Design the piece that anchors each corner of a robot's welded riser to a concrete floor.

- The riser's frame is box section, 100 mm wide, 740 × 830 mm outside. It is welded on top of this piece.
- Take the frame's outer corner as datum, with x and y pointing away from the frame. M16 anchors go at (53, 80), (53, −110) and (−107, 80) mm.
- Anchors must be drilled and tightened from above with the frame in place.
- Braking of the robot lifts one corner with up to 18 kN and presses the opposite one down with about 25 kN.
- All four corners of the frame must be served, two of them mirrored.
- The floor is hosed; the piece is painted with the frame.
- 2,000 a year.

All three anchors must lie outside the frame, so the foot is a plate that sticks out past the corner on two sides. It measures 245 × 270 mm and is laser-cut from S235, which welds to the frame without special care.

The anchor at (−107, 80) decides the thickness, as it sits 80 mm out from the frame's face. If the three share 18 kN equally, 6 kN bends the plate with 480 N m. Over about 122 mm of width, 15 mm of plate sees 105 MPa, less than half the yield strength.

There is no fourth hole: it would fall inside the frame, where no drill reaches it. The holes are 18 mm for M16 anchors. Because the plate is flat and has no countersinks, it can be turned over to serve the mirrored corners, so one cut shape does for all four.

CAD program (CadQuery, mm):

```python
"""Riser foot. The origin is the middle of the plate's underside; the frame's outer corner, the brief's datum, stands at x = 27, y = 15."""

import cadquery as cq

FOOT_X = 245
FOOT_Y = 270
FOOT_T = 15

result = (
    cq.Workplane("XY")
    .box(FOOT_X, FOOT_Y, FOOT_T, centered=(True, True, False))
    .edges("|Z")
    .fillet(5)
    .faces(">Z")
    .workplane(origin=(0, 0, FOOT_T))
    .pushPoints([(-80, 95), (80, -95), (80, 95)])  # a hole in the fourth corner would fall inside the frame
    .hole(18)
)
```
